Both legs of a walking toy hang on cross rods that pass through its gearbox. Design the rod; the same one serves in front and behind.

All positions are measured along the rod from the robot's mid-plane, and are alike on both sides:

- Gearbox bosses, ABS: bore 4.15 mm at 8 mm, narrowing to 4.06 mm at 12.8 mm. The gearbox is closed round the rod from two halves.
- Leg hubs, ABS: bore 4.35 mm at the mouth (13 mm), narrowing to 4.07 mm at 28.6 mm, where the rear hub is closed; the front hub goes on to 32.2 mm.

The hubs rock 7° each way about once a second, greased. In the worst case a child presses on the robot, and one end carries up to 50 N, acting 28 mm out. The rod must not wander sideways or push a hub off, and assemblers should not have to fit anything to keep it in place. The hubs are pushed on by hand. We need 300,000 a year.

The load settles the diameter first. Taking the bearing in the middle of the boss, at 10.4 mm, the moment is 50 × (28 − 10.4) = 880 N mm. A 4 mm section has a modulus of 6.28 mm³, so the stress is 140 MPa, which soft steel carries. The diameter also runs freely in both bores.

To hold the rod without a clip, its middle is 5 mm thick over 14 mm and tapers to 4 mm at 7.9 mm from the centre. The swell cannot enter the 4.15 mm bores, so closing the gearbox traps it with about 0.2 mm of play each way.

At 300,000 a year I cold-form it. Wire of 5 mm is cut off and both ends are extruded down in a closed die, so no metal is turned away. The material is C10C, which forms cold.

The length is 56 mm, which leaves 0.6 mm to the closed end of the rear hub. Chamfers of 0.4 mm help the hubs on.

CAD program (CadQuery, mm):

```python
"""Hip rod. Its swell is trapped between the gearbox halves."""

import cadquery as cq

HIP_ROD_D = 4
LEAD_IN = 0.1


def lathe(profile):
    """A profile in (radius, h), revolved about the rod's axis, Z."""
    return cq.Workplane("XZ").polyline(profile).close().revolve(360, (0, 0), (0, 1))


HIP_ROD = 56
ROD_BOSS, ROD_SWELL = 8, 5  # each hip rod swells between its two bosses


def hip_rod_profile():
    r, end, lead = HIP_ROD_D / 2, HIP_ROD / 2, HIP_ROD_D * LEAD_IN
    half = [(ROD_SWELL / 2, ROD_BOSS - 1), (r, ROD_BOSS - 0.1), (r, end - lead), (r - lead, end), (0, end)]
    return [(radius, -h) for radius, h in half[::-1]] + half


result = lathe(hip_rod_profile())
```
